It closes a submerged motor housing and carries a pump. z 125 is the joint, z up; x, y as listed.

- Tub: bore radius 70 mm about (0, 100), flange to 82 mm, O-ring at radii 72.4 to 76.6 mm.
- Twelve clips, 12 mm wide, every 30 degrees from 15. Jaws allow 4 mm, and 5.1 mm over the outer 2 mm.
- Pump motor, 0.9 kg, below (0, 66): boss 16 mm wide, 3 mm high; two M4 threads at x ±19, their screws put in from above on bonded seals, 9 x 1 mm, which keep the water out of the holes; 8 mm shaft upward, 2,950 rpm.
- Propeller from z 148. Its housing sits at z 146 on (±50, 56) and (0, 116).
- Circuit board: upper face z 116, holes at (±31, 103) and (±31, 145).
- M12 cable gland at (-54, 104).
- 3 m of water.
- 100,000 a year.

The fast shaft is the likeliest leak, so I give it two lip seals, 8 x 22 x 7 mm, in one boss with a 22 mm bore 14 mm deep. The boss ends at z 143.8, under the propeller. Below it a 16.1 mm hole centres the motor, which keeps shaft and seals in line.

PBT-GF30 holds that bore and the flat seal face, and moulding forms every boss at once. As a plain disc of 4 mm under 30 kPa, the plate sees 1.24 x 0.03 x 73² / 4² = 12 MPa, little for this material. Two ribs stiffen its front.

A ring 5 mm deep under the plate, radius 69.4 mm, finds the tub's bore before the O-ring is loaded. A bead 1.1 mm high along the rim holds the clips, and small guides beside each clip keep it from sliding round.

Three posts rise to z 146 for the propeller's housing. Four hang to z 116 for the board, so pump and electronics can be fitted to the lid on the bench.

The part in CadQuery (millimetres):

```python
"""Motor lid."""

import math
import cadquery as cq

DRAFT = 1
GAP = 0.3
PILOT, CLEAR, BOSS = 3.1, 4.3, 8.5  # pilot and boss for 3.9 mm thread-forming screws, clearance for the pump motor's M4 screws
SMALL_PILOT = 2.3
SMALL_BOSS = 6
UNIT_Y = 100
UNIT_R = 74
UNIT_FLANGE_R = 82
UNIT_RIM = 125
UNIT_WALL = 4
CLIPS = 12
CLIP_W = 12
RIM_BEAD = 1.1
PUMP_Y = 66
PUMP_PCD = 38
SEAL_D = 22
SEAL_W = 7
PUMP_SEALS = 2
SHROUD_Z = 146
SHROUD_SCREWS = [(50, 56), (-50, 56), (0, 116)]
MAIN_BOARD_AT = (0, 124, 116)
MAIN_BOARD_HOLES = (62, 42)
UNIT_GLAND = (-54, 104)
GLAND_RING = (12, 1.2)


def tan(angle):
    return math.tan(math.radians(angle))


def peg(at, d, length, way=(0, 0, 1), draft=0.5):
    """A boss or a cored hole: d across at its start, narrowing along way (widening, if the draft is negative)."""
    return cq.Solid.makeCone(d / 2, d / 2 - length * tan(draft), length, cq.Vector(*at), cq.Vector(*way))


def turned(points, origin):
    """A half section (r, z), revolved about the vertical through origin."""
    return cq.Workplane("XZ", origin=origin).polyline(points).close().revolve(360, (0, 0, 0), (0, 1, 0))


DOWN = (0, 0, -1)


def clip_angles():
    return [360 * (k + 0.5) / CLIPS for k in range(CLIPS)]


def main_board_pattern():
    return [(i * MAIN_BOARD_HOLES[0] / 2, j * MAIN_BOARD_HOLES[1] / 2) for i in (-1, 1) for j in (-1, 1)]


def main_board_holes():
    return [(MAIN_BOARD_AT[0] + x, MAIN_BOARD_AT[1] + y) for x, y in main_board_pattern()]


# It carries the pump motor, its seals, the main board and the shroud
r, z, top = UNIT_FLANGE_R, UNIT_RIM, UNIT_RIM + UNIT_WALL
pilot, seat, deep = UNIT_R - UNIT_WALL - 2 * GAP, SEAL_D / 2, PUMP_SEALS * SEAL_W

part = turned(
    [
        (0, z), (pilot - 2.2, z), (pilot - 2, z - 5), (pilot - 0.8, z - 5), (pilot - 0.1, z - 4), (pilot, z),
        (r, z), (r - 0.1, top + RIM_BEAD), (r - 1.7, top + RIM_BEAD), (r - 2, top), (0, top),
    ],
    (0, UNIT_Y, 0),
)
part = part.union(peg((0, PUMP_Y, top), SEAL_D + 5.8, deep + 0.8, draft=DRAFT))
for x, y in SHROUD_SCREWS:
    part = part.union(peg((x, y, SHROUD_Z), BOSS, SHROUD_Z - top, DOWN, -0.5))
for x, y in main_board_holes():
    part = part.union(peg((x, y, MAIN_BOARD_AT[2]), SMALL_BOSS, z - MAIN_BOARD_AT[2], draft=-0.5))

# stiffening ribs
part = part.union(
    cq.Workplane(origin=(0, 0, top)).pushPoints([(-20, 138), (20, 138)]).rect(2, 48).extrude(5, taper=DRAFT)
)

# they keep each clip in its place
guides = (
    cq.Workplane(origin=(0, UNIT_Y, top - 0.5))
    .pushPoints([(r - 3.4, way * (CLIP_W / 2 + 1.05)) for way in (1, -1)])
    .rect(5, 1.6)
    .extrude(3.3, taper=DRAFT)
)
for angle in clip_angles():
    part = part.union(guides.rotate((0, UNIT_Y, 0), (0, UNIT_Y, 1), angle))

part = part.cut(
    turned(
        [(0, 0), (seat, 0), (seat, SEAL_W), (seat + 0.07, deep), (seat + 0.6, deep + 1), (0, deep + 1)],
        (0, PUMP_Y, top),
    )
)
part = part.cut(cq.Workplane(origin=(0, PUMP_Y, z)).circle(16.1 / 2).extrude(UNIT_WALL))
part = part.cut(cq.Workplane(origin=(0, PUMP_Y, z)).rarray(PUMP_PCD, 1, 2, 1).circle(CLEAR / 2).extrude(UNIT_WALL))

# For an M12 gland, with the seat of its O-ring
gland = cq.Workplane(origin=(*UNIT_GLAND, top))
part = part.cut(gland.circle(12.2 / 2).extrude(-UNIT_WALL))
part = part.cut(gland.circle(15 / 2).extrude(-0.76 * GLAND_RING[1]))

for x, y in SHROUD_SCREWS:
    part = part.cut(peg((x, y, SHROUD_Z), PILOT + 0.15, 17, DOWN))
for x, y in main_board_holes():
    part = part.cut(peg((x, y, MAIN_BOARD_AT[2]), SMALL_PILOT + 0.1, 9.5))

result = part
```
